A pool cleaner is lifted from the water by a pole hook with a 29 mm shank, and this part is what the hook catches. Measured from the pump's axis and the pool floor (x to the rear, z up), it stands on the dome at four screw holes: x 20, y ±81, seat at z 140, and x 49, y ±89, seat at z 131. The screws, thread-forming and 2.9 x 13 mm, come from inside the dome and stand 10 mm out of the seats. Each seat is the floor of a socket in the dome, about 14 mm deep and 7.1 mm across, and a 2.8 mm slot joins the two sockets on each side. The hook should pull at x 150, z 170, with 250 N directed to the rear and 37° upward, so that the cleaner hangs nose down. A water jet 57 mm wide leaves rearward between z 120 and 150 and must stay free, as must the outlet's hinge, which ends at x 86, and its flap, which the jet swings out to x 122. Stay within x 190, y ±160 and z 200. It lives in chlorinated water and sun; 60,000 are needed a year.

The pull acts about 100 mm behind the rear screws, so the arms bend as well as the grip. I make one band that runs from foot to foot outside the jet, moulded in PC-ABS for its toughness, in a UV-stabilised grade, since sun makes the plain one brittle. The grip is 28 mm wide and starts at x 136, which leaves nearly 50 mm for the hook once the pump has stopped and the flap hangs shut. While the jet holds the flap open, only 14 mm is free.

A solid bar would sink and cool slowly in the mould. The band is therefore only about 4.3 mm thick at mid-grip, with lips under its edges and two ribs, about 3.2 mm thick at the root, that hang about 7 and 10 mm below it. They run on under the arms. At three quarters of the band's thickness they may leave faint sink lines on its top. I estimate 22 MPa under the stated pull; a proof load must confirm it.

In each foot, two bosses with 14 mm deep pilots take the screws, and a 2.2 mm web ties them together. The underside follows the dome with a gap of 0.3 mm measured upright, about 0.2 mm square to the flank, so the bosses seat first.

CAD program (CadQuery, mm):

```python
"""Handle."""

import math
from itertools import accumulate
import cadquery as cq

RIB_DRAFT = 0.6
GAP = 0.3  # between mouldings that meet or run
BOSS = 6.6
PILOT = 2.3
SIDES = (1, -1)
SKIRT_Z, CREASE_Z = 57.5, 72
BAND = [(SKIRT_Z, 170.4, 170.4, 138.9, 4.2, 0, 0), (CREASE_Z, 170, 170, 138.5, 4.2, 0, 0)]
DOME = [BAND[1], (85, 159, 164, 129, 4.4, 0.5, 6.5), (98, 148, 157, 119.5, 4.7, 1, 10), (111, 137, 149, 111, 5, 2, 5), (124, 125, 141, 103, 5.2, 2.5, -1), (138, 112, 131, 94, 5.3, 3, -2),
        (151, 99, 120, 85, 5.3, 3, -2), (160, 87, 108, 76, 5.2, 3, -1.5), (164.5, 73, 94, 65, 5, 3, -1), (166.5, 57, 78, 50, 4.6, 3, 0), (167.5, 40, 61, 34, 4.3, 2, 0), (167.9, 22, 44, 17, 4, 2, 0)]
SWELL_LENGTH = 62
SLOPE = [(15, 177, 0), (32, 166, 1), (47, 156, 2), (62, 145, 3), (78, 134, 4), (95, 123, 4), (112, 114, 4), (131, 105, 4), (152, 96.5, 3), (176, 88, 2)]  # rear slope: x, z, fall 100 to the side
HANDLE = [((26, 67.5, 162.5), (2, 69, 161.5), 0, 0), ((32, 72.5, 161), (-1, 75.5, 158), 0, 0), ((36, 76, 158.5), (9, 82.5, 150), 0, 0), ((40, 78, 156.5), (23, 89.5, 140.5), 0, 0), ((44, 79, 155.5), (39, 96, 131), 0, 0),
          ((50, 80, 155.5), (55, 98, 130), 0.2, 0), ((62, 80, 157), (73, 95.5, 136), 0.5, 0), ((80, 79, 159.5), (94, 91.5, 143), 0.6, 0), ((98, 77, 161.5), (116, 86.5, 150), 0.8, 0), ((115, 74, 163.5), (135, 81.5, 157.5), 1, 0.5),
          ((127, 67.5, 166), (150, 72.5, 164), 1, 1.5), ((133, 57, 168), (159, 57, 168), 1, 2.2), ((135.5, 40, 169), (163, 39, 169.5), 1, 2.4), ((136, 20, 169.5), (164, 20, 170), 1, 2.4), ((136, 0, 169.5), (164, 0, 170), 1, 2.4)]
HANDLE_SCREWS = [(x, s * y, z) for x, y, z in ((20, 81, 140), (49, 89, 131)) for s in SIDES]  # feet of its bosses
HANDLE_CROWN = {2: 0.5, 3: 1, 4: 1.4, 5: 0.9}  # added at these stations, where the dome hollows the foot
HANDLE_WEB = 2.2
KEELS, KEEL_T = {0.3: (4, 7, 7.5, 6.5, 6, 6, 7, 9, 9), 0.78: (4, 5, 5.5, 5.5, 6, 8, 11, 12, 12)}, 3.4  # ribs under arms and grip. Place across the band: depths at the last stations


def turned(*points):
    """A half section (r, z) revolved about z."""
    return cq.Workplane("XZ").polyline(points).close().revolve(360, (0, 0), (0, 1))


def post(d, start, end):
    """A round boss along z, d across at its end and wider toward its start."""
    return turned((0, end), (d / 2, end), (d / 2 + lean(abs(end - start)), start), (0, start))


def pilot(mouth, bottom):
    """A cored pilot hole with a lead-in."""
    lead = math.copysign(0.5, bottom - mouth)
    return turned((0, mouth), (PILOT / 2 + 0.4, mouth), (PILOT / 2 + 0.04, mouth + lead), (PILOT / 2 + 0.04 - lean(abs(bottom - mouth)), bottom), (0, bottom))


def lean(height):
    return height * math.tan(math.radians(RIB_DRAFT))


def between(rows, key):
    """The row at key, on smooth curves through the rows that never overshoot them."""
    k = min(sum(row[0] <= key for row in rows[1:]), len(rows) - 2)
    rate = lambda i, n: (rows[i + 1][n] - rows[i][n]) / (rows[i + 1][0] - rows[i][0])

    def slope(i, n):
        p, q = rate(max(i - 1, 0), n), rate(min(i, len(rows) - 2), n)
        return 2 * p * q / (p + q) if p * q > 0 else 0

    step = rows[k + 1][0] - rows[k][0]
    t = (key - rows[k][0]) / step
    return [(1 - t) ** 2 * ((1 + 2 * t) * rows[k][n] + t * step * slope(k, n)) + t * t * ((3 - 2 * t) * rows[k + 1][n] + (t - 1) * step * slope(k + 1, n)) for n in range(1, len(rows[0]))]


def even(rows, count):
    """As many rows, at even steps along the profile."""
    run = [0, *accumulate(math.dist((a[0], (a[1] + a[3]) / 2), (b[0], (b[1] + b[3]) / 2)) for a, b in zip(rows, rows[1:]))]
    keyed = [(s, *row) for s, row in zip(run, rows)]
    return [between(keyed, run[-1] * k / (count - 1)) for k in range(count)]


def ring(points):
    return cq.Wire.assembleEdges([cq.Edge.makeSpline(points, periodic=True, parameters=list(range(len(points) + 1)))])


def plan_points(z, front, rear, side, full, widening=0, swell=0, count=64):
    """A level outline between an ellipse (full = 2) and a rectangle."""
    points = []
    for k in range(count):
        c, s = math.cos(2 * math.pi * k / count), math.sin(2 * math.pi * k / count)
        r = (abs(c) ** full + abs(s) ** full) ** (-1 / full)
        x = (rear - front) / 2 + (rear + front) / 2 * r * c
        points.append(cq.Vector(x, r * s * (side + widening * x / 100 + swell * math.exp(-(x / SWELL_LENGTH) ** 4)), z))
    return points


def body(rows):
    return cq.Solid.makeLoft([ring(plan_points(*row)) for row in rows])


def shut(curve, z):
    """A curve across y, closed by three lines to the height z."""
    a, b = curve.startPoint(), curve.endPoint()
    corners = [b, cq.Vector(b.x, b.y, z), cq.Vector(a.x, a.y, z), a]
    return cq.Wire.assembleEdges([curve, *(cq.Edge.makeLine(p, q) for p, q in zip(corners, corners[1:]))])


def slope_z(x, y):
    z, fall = between(SLOPE, x)
    return z - fall * (y / 100) ** 2


def over_slope():
    return cq.Solid.makeLoft([shut(cq.Edge.makeSpline([cq.Vector(x, y, slope_z(x, y)) for y in (-145, 0, 145)]), 200) for x in range(15, 177, 7)])


def handle_webs(thickness, down):
    """In each foot of the handle, a web from boss to boss."""
    webs = []
    for (x0, y0, z0), (x1, y1, z1) in zip(HANDLE_SCREWS[:2], HANDLE_SCREWS[2:]):
        length = math.hypot(x1 - x0, y1 - y0)
        top, bottom = 2 * lean(170 - z1), -2 * lean(3)
        side = [(length + 1, z1 - down), (length - 4, z1 - down), (4, z0 - down), (-1, z0 - down), (-1, 172), (length + 1, 172)]
        web = (
            cq.Workplane("XY", origin=(length / 2, 0, 170))
            .rect(length + top, thickness + top)
            .workplane(offset=z1 - 3 - 170)
            .rect(length + bottom, thickness + bottom)
            .loft(ruled=True)
            .intersect(cq.Workplane("XZ").polyline(side).close().extrude(8, both=True))
        )
        webs.append(web.rotate((0, 0, 0), (0, 0, 1), math.degrees(math.atan2(y1 - y0, x1 - x0))).translate((x0, y0, 0)))
    return webs


def handle_stations():
    """From foot to foot: front edge, the ways across and out of the band, its width, lift, lip and crown."""
    half = [(cq.Vector(a), cq.Vector(b), *rest, HANDLE_CROWN.get(k, 0)) for k, (a, b, *rest) in enumerate(HANDLE)]
    rows = half + [(cq.Vector(a.x, -a.y, a.z), cq.Vector(b.x, -b.y, b.z), *rest) for a, b, *rest in half[-2::-1]]
    middles = [(a + b) * 0.5 for a, b, *_ in rows]
    for k, (front, rear, *rest) in enumerate(rows):
        along, way = (rear - front).normalized(), middles[min(k + 1, len(rows) - 1)] - middles[max(k - 1, 0)]
        yield front, along, way.cross(along).normalized(), (rear - front).Length, *rest


def handle_section(front, along, out, width, lift, lip, crown):
    """A crowned band between its two edges; at the grip, lips under them make it a channel."""
    mirrored = lambda half: [*half, *((width - u, w) for u, w in half[-2::-1])]
    upper = mirrored([(0, 0.9), (0.8, 3.2 - 0.4 * lift + 0.3 * crown), (4.2, 4.5 - 0.5 * lift + 0.8 * crown), (width / 2, 5 - 0.4 * lift + crown)])
    lower = mirrored([(0, 0.9), (0.7, 0.7 * lift - 0.9 - 0.6 * lip), (2.2, 0.8 * lift - 1.1 - lip), (4.4, 0.9 * lift - 1.1 - 0.1 * lip), (8, 1.2 * lift - 1.1), (width / 2, 1.4 * lift - 1.1)])[::-1]
    curve = lambda points, ways, steps: cq.Edge.makeSpline([front + along * u + out * w for u, w in points], ways, parameters=steps, scale=False)
    return cq.Wire.assembleEdges([
        curve(upper, [out, out * -1], [0, 2.3, 6.2, 16, 25.8, 29.7, 32]),
        curve(lower, [out * -0.7, out * 0.7], [0, 2.2, 4.2, 7, 10.6, 17, 23.4, 27, 29.8, 31.8, 34]),
    ])


def keel(share, depths):
    """A round-edged rib that hangs under the band, from arm to arm."""
    sections, r = [], KEEL_T / 2 - 0.45
    for (front, along, out, width, *_), depth in zip(list(handle_stations())[len(HANDLE) - len(depths):], [*depths, *depths[-2::-1]]):
        root, level = front + along * (width * share) + out * 2.2, cq.Vector(along.x, along.y, 0).normalized()
        a, b = (root + along * (s * KEEL_T / 2 / along.dot(level)) for s in SIDES)
        c, d = (root + level * (s * r) - cq.Vector(0, 0, depth - r) for s in SIDES)
        sections.append(cq.Wire.assembleEdges([
            cq.Edge.makeLine(b, a),
            cq.Edge.makeLine(a, c),
            cq.Edge.makeThreePointArc(c, root - cq.Vector(0, 0, depth), d),
            cq.Edge.makeLine(d, b),
        ]))
    return cq.Solid.makeLoft(sections)


dome_skin = cq.Workplane(obj=body(even(DOME, 30))).union(body(BAND)).cut(over_slope())

bosses = cq.Workplane()
for x, y, z in HANDLE_SCREWS:
    bosses = bosses.union(post(BOSS, 170, z).translate((x, y, 0)))
for web in handle_webs(HANDLE_WEB, -1):
    bosses = bosses.union(web)
bosses = bosses.intersect(dome_skin.translate((0, 0, 2.5)))

handle = (
    cq.Workplane(obj=cq.Solid.makeLoft([handle_section(*station) for station in handle_stations()]))
    .union(cq.Workplane().newObject([keel(share, depths) for share, depths in KEELS.items()]))
    .cut(dome_skin.translate((0, 0, GAP)))
    .union(bosses)
)
for x, y, z in HANDLE_SCREWS:
    handle = handle.cut(pilot(z, z + 14).translate((x, y, 0)))

result = handle
```
